- Function: close a motor's terminal box over live 380 V studs, so that it opens only with a tool.
- Datum: the middle of the box's rim, top face.
- Box: earthed metal, painted like the lid, with a flange of 112 × 122 mm, 3 mm thick. Four M4 threads lie at 102 × 112 mm centres. If the lid is metal, it must share the earth.
- Gasket: foam, 2 mm thick, to be squeezed to 1.3 mm. It is cut away round the screws.
- Inside: stud tips end 7 mm below the rim, and an installer's cable is bent in above them.
- Room: up to 54 mm above the rim.
- Exposure: dust and splashing water (IP54), 10 to 35 °C.
- The maker has a die-casting cell for A380.
- Volume: 3,000 a year.

A thin shell with stops, skirt and hollow comes out of one die, so the lid is die cast in A380, with 3° of draft on the skirt.

- **Stops:** four bosses, Ø7.5 × 1.3 mm, surround the screw holes. The screws draw them tight on the box's rim. That sets the gasket's squeeze at 35%, however hard the fitter turns.
- **Earth:** the stops can't be relied on for it, since paint lies between them and the box. A serrated lock washer under each screw's head bites through the lid's paint, and the screw carries the earth into the box's thread, which must be kept free of paint.
- **Skirt:** 5.5 mm deep and 1.8 mm thick. It ends 1.2 mm below the box's flange, so splashes don't strike the gasket's edge.
- **Crown:** the hollow rises 12 mm. That leaves 20 mm over the stud tips for the cable; a flat lid would leave 8 mm.
- **Crown corners:** cut off at a slant, which leaves a flat place for each screw's head and the driver.
- **Walls:** 2.5 mm in rim and top.

The model, in CadQuery:

```python
"""Terminal lid. A skirted rim under a faceted crown; the origin is on the gasket face, 1.3 above the box's rim."""

import cadquery as cq

FOAM_GAP = 1.3
CLEAR = {4: 4.5, 5: 5.5, 6: 6.6, 8: 9, 10: 11}
LID_L, LID_W, LID_CORNER, LID_SKIRT, LID_T = 118, 128, 8, 5.5, 2.5
CROWN_L, CROWN_W, CROWN_H, CROWN_SLOPE, CROWN_CORNER = 101, 108, 12, 10, 12
LID_SCREWS = (102, 112)
LID_STOP_D = 7.5


def level(z):
    return cq.Workplane("XY", origin=(0, 0, z))


def rounded(length, width, radius):
    return cq.Sketch().rect(length, width).vertices().fillet(radius)


def stops(screws, d):
    """Bosses under z = 0, as high as a clamped foam gasket."""
    return level(0).rarray(*screws, 2, 2).circle(d / 2).extrude(-FOAM_GAP, taper=3)


def crown_section(z, inset, corner):
    x, y = CROWN_L / 2 - inset, CROWN_W / 2 - inset
    points = [(x, corner - y), (x, y - corner), (x - corner, y), (corner - x, y),
              (-x, y - corner), (-x, corner - y), (corner - x, -y), (x - corner, -y)]
    section = cq.Sketch().polygon([*points, points[0]]).vertices().fillet(3)
    return section.moved(cq.Location(cq.Vector(0, 0, z)))


def crown(bottom, top):
    return cq.Workplane("XY").placeSketch(bottom, top).loft(ruled=True)


def lid_room():
    """The skirt's recess and the hollow of the crown."""
    hollow = crown(
        crown_section(0, 1.5, CROWN_CORNER - 1),
        crown_section(CROWN_H, CROWN_SLOPE + 1.5, CROWN_CORNER / 2 - 1),
    )
    return (
        level(-LID_SKIRT)
        .placeSketch(rounded(LID_L - 3.6, LID_W - 3.6, LID_CORNER - 2))
        .extrude(LID_SKIRT, taper=3)
        .edges(">Z").fillet(0.6)
        .union(hollow)
        .edges(">Z").fillet(1.5)
        .cut(stops(LID_SCREWS, LID_STOP_D))
    )


# the crown's foot, inside the rim's own top edge
crown_foot = cq.selectors.BoxSelector(
    (-CROWN_L / 2 - 1, -CROWN_W / 2 - 1, LID_T - 0.1),
    (CROWN_L / 2 + 1, CROWN_W / 2 + 1, LID_T + 0.1),
)

lid = (
    level(-LID_SKIRT)
    .placeSketch(rounded(LID_L, LID_W, LID_CORNER))
    .extrude(LID_SKIRT + LID_T, taper=3)
    .edges(">Z").fillet(2)
    .union(crown(
        crown_section(LID_T, 0, CROWN_CORNER),
        crown_section(LID_T + CROWN_H, CROWN_SLOPE, CROWN_CORNER / 2),
    ))
    .edges(">Z").fillet(2)
    .edges(crown_foot).fillet(1)
    .cut(lid_room())
)

screw_holes = (
    level(-FOAM_GAP)
    .rarray(*LID_SCREWS, 2, 2)
    .circle(CLEAR[4] / 2)
    .extrude(FOAM_GAP + LID_T)
)

result = lid.cut(screw_holes)
```
